- The only energy store of a small wind-up toy.
- Room: a round chamber, 11.6 mm across and 6.4 mm deep.
- Inside: an arbor 3.4 mm across, centred in the chamber, with a rounded catch of 0.4 mm radius on one side. The catch lies within the 3.4 mm, beside a hollow that is cut down to 1.05 mm radius and ramps back out to full size. The spring must hook on this catch and ride off when the arbor is turned backward.
- Outside: notches in the chamber's wall reach 7 mm radius, each with a square face for the outer end to pull on. If overwound, that end must slip out and catch in the next notch.
- Six turns of useful wind, giving about 14 N mm when tight and at least 4 N mm when run down.
- Greased, indoors, 50,000 a year.

Six turns and 14 N mm have to come from a chamber smaller than a coin, so this is a flat spiral of hard spring steel strip, formed on a coiler.

The strip is 6 mm wide, to use the chamber's depth, and 0.1 mm thick. At 0.7% surface strain when tight it gives 105 N mm² × 0.14/mm = 14.7 N mm, at a stress of about 1,470 MPa, which needs hard strip. Its length is 400 mm. Six turns then take off 105 × 37.7/400 = 9.9 N mm and leave 4.8. The strip fills 40 of the 97 mm² round the arbor, so the coils have room to move from the wall to the arbor.

There are 16 coils when run down. Both ends are bent through 100° at 0.45 mm radius: the inner hook fits round the arbor's catch, and the outer one turns outward with a 0.6 mm straight that lies in a notch.

The model shows the spring free, as it must leave the coiler, and not as it lies run down in its chamber: formed to that shape, the spring would give nothing when run down and only 9.9 N mm after six turns. The 4.8 N mm takes 4.8 × 400/105 = 18.3 rad, or 2.9 turns, so the spring is formed more open, with about 13 coils when free. Each coil has 4.8/105 = 0.046/mm less curvature than when run down, which takes the outermost from 5.7 to 7.7 mm radius. The last 6 mm before the outer hook are formed flatter still, to 20 mm radius, to keep the hook in its notch at full wind.

The free coils are about 15 mm across, so the spring goes into its 11.6 mm chamber from a sleeve. With `FORMED = False` the program draws it run down, for the assembly.

The model, in CadQuery:

```python
"""Mainspring, free, as the coiler must form it. Z is the arbor's axis; the chamber's floor is at z = -7.6 and its mouth at z = -1.2, where a partition 1.2 thick closes it."""

import math
from itertools import accumulate
import cadquery as cq


def sin(degrees):
    return math.sin(math.radians(degrees))


def cos(degrees):
    return math.cos(math.radians(degrees))


def polar(radius, degrees, centre=(0, 0)):
    return (centre[0] + radius * cos(degrees), centre[1] + radius * sin(degrees))


SPRING_ROOM = 6.4
PARTITION_T = 1.2
SPRING_FLOOR = -PARTITION_T - SPRING_ROOM
STRIP_T = 0.1
STRIP_W = 6
HOOK_R, HOOK_BEND, INNER_HOOK_L, OUTER_HOOK_L = 0.45, 100, 0.15, 0.6
EYE_R, COIL_STEPS = 1.76, [0, 0.5, 0.3] + [0.11] * 29  # run down: the radius gained each half turn; the outer coils press on the chamber's wall, and are drawn just apart
TAIL_BEND = 60  # degrees at the end of the last coil, which are formed flatter than the rest
TAIL_FREE_R = 20
RUN_DOWN_BEND = 4.8 / 105  # 1/mm, torque over stiffness: the curvature that the free strip gains when it lies run down
FORMED = True  # False draws the spring run down in its chamber, for the assembly


def spring_steps():
    """The strip from its inner to its outer hook: (length, 0) is a straight, (radius, degrees) a bend, to the left if positive."""
    *radii, last = (radius + step / 2 for radius, step in zip(accumulate(COIL_STEPS, initial=EYE_R), COIL_STEPS))
    coils = [(radius, 180) for radius in radii] + [(last, 180 - TAIL_BEND), (last, TAIL_BEND)]
    if FORMED:  # the same lengths of strip, at their free radii
        free = [1 / (1 / radius - RUN_DOWN_BEND) for radius, _ in coils[:-1]] + [TAIL_FREE_R]
        coils = [(free_r, degrees * radius / free_r) for free_r, (radius, degrees) in zip(free, coils)]
    return [(INNER_HOOK_L, 0), (HOOK_R, HOOK_BEND), *coils, (HOOK_R, -HOOK_BEND), (OUTER_HOOK_L, 0)]


def spring_start():
    """The inner hook's tip and the strip's heading there, placed so that the inner hook lies on the arbor's catch."""
    way = 90 - HOOK_BEND
    return polar(-INNER_HOOK_L, way, polar(HOOK_R, -HOOK_BEND, (EYE_R - HOOK_R, 0))), way


def spring_path(steps):
    """Points on the strip's middle line, each with its heading: the start, then the middle and the end of each step."""
    at, way = spring_start()
    path = [(at, way)]
    for size, degrees in steps:
        for part in (degrees / 2, degrees):
            chord = 2 * size * sin(abs(part) / 2) if degrees else size * (0.5 if len(path) % 2 else 1)
            path.append((polar(chord, way + part / 2, at), way + part))
        at, way = path[-1]
    return path


def draw_side(profile, side, steps):
    """Draws one side of the strip, from its first point, where the profile has arrived."""
    for (_, degrees), middle, end in zip(steps, side[1::2], side[2::2]):
        profile = profile.threePointArc(middle, end) if degrees else profile.lineTo(*end)
    return profile


steps = spring_steps()
path = spring_path(steps)
left = [polar(STRIP_T / 2, way + 90, at) for at, way in path]
right = [polar(STRIP_T / 2, way - 90, at) for at, way in path]

strip_bottom = (SPRING_FLOOR - PARTITION_T - STRIP_W) / 2
profile = cq.Workplane("XY", origin=(0, 0, strip_bottom)).moveTo(*left[0])
profile = draw_side(profile, left, steps).lineTo(*right[-1])
profile = draw_side(profile, right[::-1], steps[::-1]).close()

result = profile.extrude(STRIP_W)
```
